Inner side wall of a two-belt crate conveyor on a lifting platform. Datum: vehicle centre, floor level, lift down; this wall's outer face is x −152.5.

It stands on the platform, z 319 (M6 at x −136, y ±65). Outside it lie a 40 mm square beam (y −170 to 250, centre z 384; M6 at y −155, −75, 55, 220) and, 1 mm off, belt pulleys of 52 mm at y ±290, z 384. A 12 mm drive shaft passes at y −290. The 12 mm idler axle at y 290 must adjust and slide out rearward; an M4 jack screw through it, at x −150.5, pushes on this wall to set it. Two 16 mm square cross bars end at x −148.5 (y ±280, z 366, M4). Three cables share a 16 mm grommet at y 2.5, z 340.

The opposite hand needs a motor opening, 76 x 44 at y −215, z 381; one blank for both would save money. Load: 250 N down at y −290. 60 yearly.

The wall ties platform, beam and pulleys together, and it is long and thin, so I cut it by laser from 4 mm 5052 and bend a single foot. The foot is 30 mm wide, points inward and runs from y −90 to 90. With 250 N at y −290 the plate tips about the foot's front edge, and the rear screw holds at most 250 x 200/155 = 323 N.

The upper part is a band 52 mm high with round ends, the same height as the pulleys, so the belt stands 3 mm above its edge. Below it a web slopes down to the foot.

At the rear a 12.2 mm slot, open at its end, lets the idler axle move and come out. The drive shaft gets a 14 mm hole. The cross-bar screws are countersunk from outside, because the pulleys run only 1 mm away.

I leave the 76 x 44 motor opening out of this hand, so each hand has its own flat blank. One blank for both would be unsafe: nothing passes here, the empty hole would end 37 mm from where the belt runs onto the drive pulley, and fingers could reach through it into the nip. Laser cutting needs no tool, so a second blank costs little.

CAD program (CadQuery, mm):

```python
"""Left inner plate."""

import cadquery as cq

UPRIGHT_AT = (270, 61)
UPRIGHT_D = 80
RAIL_GROOVE = 1
RAIL_Y = UPRIGHT_AT[1] - UPRIGHT_D / 2 + RAIL_GROOVE
RAIL_H = 28
LIFT_ARM_T = 12
LIFT_ARM_Y = RAIL_Y - RAIL_H - LIFT_ARM_T / 2
CHAIN_H = 15
LIFT_ARM_BACK = LIFT_ARM_Y + LIFT_ARM_T / 2
CHAIN_Y = LIFT_ARM_BACK + 1 + CHAIN_H / 2  # y of the cables' hole
CARRIAGE_TOP = 319
BELT_X = 172.5
PULLEY_D = 52
PULLEY_Y = 290
PULLEY_Z = 384
BEAM = 40
BEAM_BOLT_Y = (-155, -75, 55, 220)
INNER_X = BELT_X - BEAM / 2
INNER_T = 4
LEG_Y, FOOT_W, BELLY_Z, FOOT_SCREW_X, FOOT_SCREW_Y = 90, 30, 350, 136, 65
PLATE_LOW = PULLEY_Z - PULLEY_D / 2
CROSS_BAR = 16
CROSS_BAR_Y = 280
LEAD_HOLE_D = 16
LEAD_HOLE_Z = 340
IDLER_SLOT_W = 12.2
IDLER_SLOT_END = 14
SHAFT_D = 12
THROUGH = {3: 3.4, 4: 4.5, 5: 5.5, 6: 6.6, 8: 9}  # ISO 273 medium
SIDES = (-1, 1)

CONVEYOR_FEET = [(-FOOT_SCREW_X, s * FOOT_SCREW_Y) for s in SIDES]
BEAM_BOLTS = [(y, PULLEY_Z) for y in BEAM_BOLT_Y]
CROSS_BARS = [(s * CROSS_BAR_Y, PLATE_LOW + CROSS_BAR / 2) for s in SIDES]
GEAR_SINK = 0.2


def idler_slot(z):
    """Open to the rear; the jack screw bears on its flat end."""
    length = PULLEY_D + IDLER_SLOT_END
    return (
        cq.Workplane("XY")
        .box(3 * INNER_T, length, IDLER_SLOT_W)
        .edges("|X")
        .fillet(4)
        .translate((-INNER_X + INNER_T / 2, PULLEY_Y - IDLER_SLOT_END + length / 2, z))
    )


def make_left_inner_plate():
    """Has no motor opening: left empty, it would let fingers into the nip of belt and drive pulley."""
    face, bend = INNER_X - INNER_T, CARRIAGE_TOP + 10
    foot = (
        cq.Workplane("XZ")
        .moveTo(FOOT_W - INNER_X, CARRIAGE_TOP)
        .lineTo(2 * INNER_T - INNER_X, CARRIAGE_TOP)
        .tangentArcPoint((-INNER_X, CARRIAGE_TOP + 2 * INNER_T), relative=False)
        .lineTo(-INNER_X, bend)
        .lineTo(-face, bend)
        .lineTo(-face, CARRIAGE_TOP + 2 * INNER_T)
        .tangentArcPoint((2 * INNER_T - INNER_X, CARRIAGE_TOP + INNER_T), relative=False)
        .lineTo(FOOT_W - INNER_X, CARRIAGE_TOP + INNER_T)
        .close()
        .extrude(LEG_Y, both=True)
    )
    return (
        cq.Workplane("YZ", origin=(-face, 0, 0))
        .pushPoints([(0, PULLEY_Z)])
        .slot2D(2 * PULLEY_Y + PULLEY_D, PULLEY_D)
        .extrude(-INNER_T)
        .polyline([(-270, PULLEY_Z), (-270, PLATE_LOW), (-255, BELLY_Z), (-LEG_Y - 15, BELLY_Z), (-LEG_Y, bend), (LEG_Y, bend), (LEG_Y + 20, PLATE_LOW), (LEG_Y + 20, PULLEY_Z)])
        .close()
        .extrude(-INNER_T)
        .pushPoints(BEAM_BOLTS)
        .hole(THROUGH[6])
        .pushPoints([(-PULLEY_Y, PULLEY_Z)])
        .hole(SHAFT_D + 2)
        .pushPoints([(CHAIN_Y, LEAD_HOLE_Z)])
        .hole(LEAD_HOLE_D)
        .cut(idler_slot(PULLEY_Z))
        .union(foot)
        .copyWorkplane(cq.Workplane("XY", origin=(0, 0, CARRIAGE_TOP + INNER_T)))
        .pushPoints(CONVEYOR_FEET)
        .hole(THROUGH[6], INNER_T)
        .copyWorkplane(cq.Workplane(cq.Plane((-INNER_X, 0, 0), (0, -1, 0), (-1, 0, 0))))
        .pushPoints(CROSS_BARS)
        .cskHole(THROUGH[4], 2 * (1.12 * 4 + GEAR_SINK), 90)
    )


result = make_left_inner_plate()
```
